In a planetary reducer this part carries three planets on 6 h6 pins, 13.2 mm from the axis and 120 degrees apart, at up to 567 rpm in grease; it passes no torque on, but each planet tries to tilt its pin with 3.7 N m. Taking the face beside the planets as datum, each planet is 20 mm long and 18.7 mm across with a 0.5 mm washer at both ends, a 41 mm plate beyond them takes three M3 screws midway between the pins at a radius of 16.2 mm, and a 6 x 13 x 5 mm ball bearing sits on the other side from 4.5 to 9.5 mm. The whole must pass through ring gears 42.8 mm inside, and a 3 mm rod turns on its axis; yearly need 2,000.

The three tilting planets twist the two end plates against each other, so the carrier has to be stiff between them. I mill the cheek and three posts from one turned blank, which leaves only one screwed joint. The stress is low, so free-cutting 11SMnPb30 is enough.

Each pin end pushes with about 3,700 / 25 = 150 N. The 8 mm posts share this at about 120 N each and bend to about 26 MPa. Standing at 16.2 mm, they clear the planets by 1.6 mm.

Their length is 21.2 mm: planet, two washers and 0.2 mm of play. The 41 mm cheek passes the ring teeth with 0.9 mm all round. It is 4 mm thick, and a 0.5 mm step of 8 mm diameter touches only the bearing's inner ring. The pin holes are 5.97 mm for a press fit, and a 3.6 mm bore clears the rod.

The model, in build123d:

```python
"""Carrier. z runs from the bearing toward the planets, with 0 on the cheek's bearing side; the face beside the planets lies at z = 4."""

import math
from collections import namedtuple
from build123d import *

UP = (Align.CENTER, Align.CENTER, Align.MIN)
EDGE = 0.3  # edge break of turned pieces
SMALL_JOURNAL = 0.006
PIN_GRIP = 0.03
Tap = namedtuple("Tap", "d pitch drill")
M3 = Tap(3, 0.5, 2.5)
BEARINGS = {"6005": (25, 47, 12, 32), "6904": (20, 37, 9, 25.5), "6804": (20, 32, 7, 23.8), "6902": (15, 28, 7, 19.2), "6802": (15, 24, 5, 17.9),
            "698": (8, 19, 6, 11.5), "686": (6, 13, 5, 8.2), "683": (3, 7, 3, 4.3)}  # bore, outside, width, inner ring's outside
CUP_BORE = 6
SHIM = 0.5  # DIN 988
PLANETS = 3
PLANET_CENTRES = 13.2
PLANET_L = 20
PLANET_PIN_D = CUP_BORE
CARRIER_D = 41
CHEEK_T = 4
CARRIER_JOURNAL = [(BEARINGS["686"][0] + SMALL_JOURNAL, BEARINGS["686"][2]), (8, 0.5, 0.1)]
POST_D, POST_R, POST_L, POST_TAP, POST_DRILL = 8, 16.2, PLANET_L + 2 * SHIM + 0.2, 7.5, 9.5
ROD_WAY = 3.6


def polar(r, angle):
    return r * math.cos(math.radians(angle)), r * math.sin(math.radians(angle))


def length(steps):
    return sum(step[1] for step in steps)


def contour(steps, start=0, inside=False):
    """The (r, z) points of a stepped shaft or bore, with a chamfer on every edge that stands out."""
    points, z, way = [], start, -1 if inside else 1
    for k, (d, long, *more) in enumerate(steps):
        before, after = [way * (d - steps[i][0]) / 2 if 0 <= i < len(steps) else math.inf for i in (k - 1, k + 1)]
        first, last = [max(min(more[0] if more else EDGE, rise, long / 2), 0) for rise in (before, after)]
        points += [(d / 2 - way * first, z), (d / 2, z + first), (d / 2, z + long - last), (d / 2 - way * last, z + long)]
        z += long
    return [p for p, q in zip(points, [None] + points) if q is None or math.dist(p, q) > 1e-6]


def half_section(points):
    """The face between a contour and the axis, to revolve about z."""
    with BuildSketch(Plane.XZ) as section:
        with BuildLine():
            Polyline((0, points[0][1]), *points, (0, points[-1][1]), close=True)
        make_face()
    return section.sketch


def blind_hole(drill_d, depth, thread_d=None, thread_depth=0):
    """A drilled hole with its point, down from z = 0; a thread is drawn at its major diameter."""
    thread = [(thread_d / 2, 0), (thread_d / 2, -thread_depth), (drill_d / 2, -thread_depth)] if thread_d else [(drill_d / 2, 0)]
    with BuildPart() as hole:
        revolve(half_section([*thread, (drill_d / 2, -depth), (1e-3, -depth - drill_d / 2 * math.tan(math.radians(20)))]), Axis.Z)
    return hole.part


def tapped_hole(tap, thread_depth, depth):
    return blind_hole(tap.drill, depth, tap.d, thread_depth)


PLANET_PLACES = [polar(PLANET_CENTRES, k * 360 / PLANETS) for k in range(PLANETS)]
POST_PLACES = [polar(POST_R, (k + 0.5) * 360 / PLANETS) for k in range(PLANETS)]

with BuildPart() as carrier:
    revolve(half_section([*contour([*CARRIER_JOURNAL, (CARRIER_D, CHEEK_T)], -length(CARRIER_JOURNAL))[:-2], (CARRIER_D / 2, CHEEK_T)]), Axis.Z)
    Hole(ROD_WAY / 2)
    with Locations(*PLANET_PLACES):
        Hole((PLANET_PIN_D - PIN_GRIP) / 2)
    with Locations(Plane.XY.offset(CHEEK_T)), Locations(*POST_PLACES):
        Cylinder(POST_D / 2, POST_L, align=UP)
        with Locations((0, 0, POST_L)):
            add(tapped_hole(M3, POST_TAP, POST_DRILL), mode=Mode.SUBTRACT)

result = carrier.part
```
